- Grips one pin of a plug in an IEC 60320 C13 outlet and connects it to a copper rail; 10 A.
- Datum: pin axis, face of the rail; mm.
- Pin 2 × 4, entering toward the rail through an outlet face 27.5 above it.
- Chamber from 3 to 25.5 above the rail: at its floor 2.9 free either side across the pin's thickness, and 4.4 along its width on the nearer side; 0.2 less at its top. Below 3 the space is open along the rail.
- The chamber's floor edge, 3 above the rail, may be used as a stop against pull. On the open side it starts 4.4 or 8.4 from the pin axis.
- The rail offers a strip 2.6 wide beside the axis for the joint, up to 10 away along it. It lies loose in a pocket, and only its contacts hold it there.
- Three contacts together must hold a plug against 10 N and release it by 50 N.
- 315,000 a year.

Three contacts have six leaves, and friction may lie anywhere from 0.275 to 0.63. A leaf force of 8.1 N then holds 13 to 31 N, inside the window at both ends.

I form the contact from 0.75 mm phosphor bronze strip on a multi-slide machine, which suits 315,000 a year. Two leaves, 7.5 mm wide, lean together until they stand 0.62 mm apart, and a 2 mm pin moves each by 0.69. Taking leaf and heel as a 19.5 mm beam, 3 × 110,000 × 0.264 × 0.69 / 19.5³ = 8.1 N. Heel stress is about 215 MPa. The tips flare to guide the pin, and inside bends are two thicknesses.

A 5.4 × 2.6 mm foot beside the leaves is resistance-welded to the rail. A 0.8 mm slit parts it from them, so the leaves can flex.

At the same end one heel runs on for 6.2 mm as a lip, about 0.1 mm below the chamber's floor. The rail lies loose in its pocket, so a pull on the plug, up to 2 × 8.1 × 0.63 = 10 N a contact, lifts it with the contact until the lip meets the floor, which holds both. The pull acts 4.4 or 8.4 mm to the side of the floor's edge, so the weld isn't spared. The foot pries about its far end, and a weld in its middle bears at most about 10 × 9.95 / 2.7 = 37 N and must be made for that.

The part in CadQuery (millimetres):

```python
"""C13 contact."""

import math

import cadquery as cq

LEAVES = {"C13": (0.75, 1.5, 7.5, 16.4, 5.5), "C19": (0.8, 1.6, 6, 14, 7)}  # thickness, bend radius, width, length and lean
LEAF_BASE, FLARE, FLARE_L = 0.8, 43, 0.8
TAILS = {"C13": (6.2, 2.6, 0.4), "C19": (4, 6, 0.2)}  # length, reach of the foot that is welded to the rail, and the straight end of the lip, which stops just below the chamber's floor
SLIT = 0.8  # between foot and leaf
kind = "C13"

(thickness, radius, width, length, lean), (tail, foot, lip) = LEAVES[kind], TAILS[kind]


def polar(start, distance, angle):
    """The point at a distance and an angle from start."""
    a = math.radians(angle)
    return start[0] + distance * math.cos(a), start[1] + distance * math.sin(a)


# centres of the two bends
outer = radius + thickness
heel = (LEAF_BASE / 2, outer)
throat = polar(polar(heel, radius + outer, lean), length, 90 + lean)

contact = (
    cq.Workplane("YZ")
    .lineTo(LEAF_BASE / 2, 0)
    .threePointArc(polar(heel, outer, (lean - 90) / 2), polar(heel, outer, lean))
    .lineTo(*polar(throat, radius, 180 + lean))
    .threePointArc(
        polar(throat, radius, 180 + lean - FLARE / 2),
        polar(throat, radius, 180 + lean - FLARE),
    )
    .polarLine(FLARE_L, 90 + lean - FLARE)
    .polarLine(thickness, 180 + lean - FLARE)
    .lineTo(*polar(throat, outer, 180 + lean - FLARE))
    .threePointArc(
        polar(throat, outer, 180 + lean - FLARE / 2),
        polar(throat, outer, 180 + lean),
    )
    .lineTo(*polar(heel, radius, lean))
    .threePointArc(polar(heel, radius, (lean - 90) / 2), (LEAF_BASE / 2, thickness))
    .lineTo(0, thickness)
    .close()
    .extrude(width / 2, both=True)
    .mirror("XZ", union=True)
)

# one heel runs on as the lip
heel_lip = (
    cq.Workplane("YZ")
    .workplane(offset=width / 2)
    .moveTo(-LEAF_BASE / 2, 0)
    .lineTo(LEAF_BASE / 2, 0)
    .threePointArc(polar(heel, outer, (lean - 90) / 2), polar(heel, outer, lean))
    .polarLine(lip, 90 + lean)
    .polarLine(thickness, 180 + lean)
    .lineTo(*polar(heel, radius, lean))
    .threePointArc(polar(heel, radius, (lean - 90) / 2), (LEAF_BASE / 2, thickness))
    .lineTo(-LEAF_BASE / 2, thickness)
    .close()
    .extrude(tail)
)

weld_foot = cq.Workplane("XY", origin=(width / 2 + SLIT, -foot, 0)).box(
    tail - SLIT, foot, thickness, centered=False
)

result = contact.union(heel_lip).union(weld_foot)
```
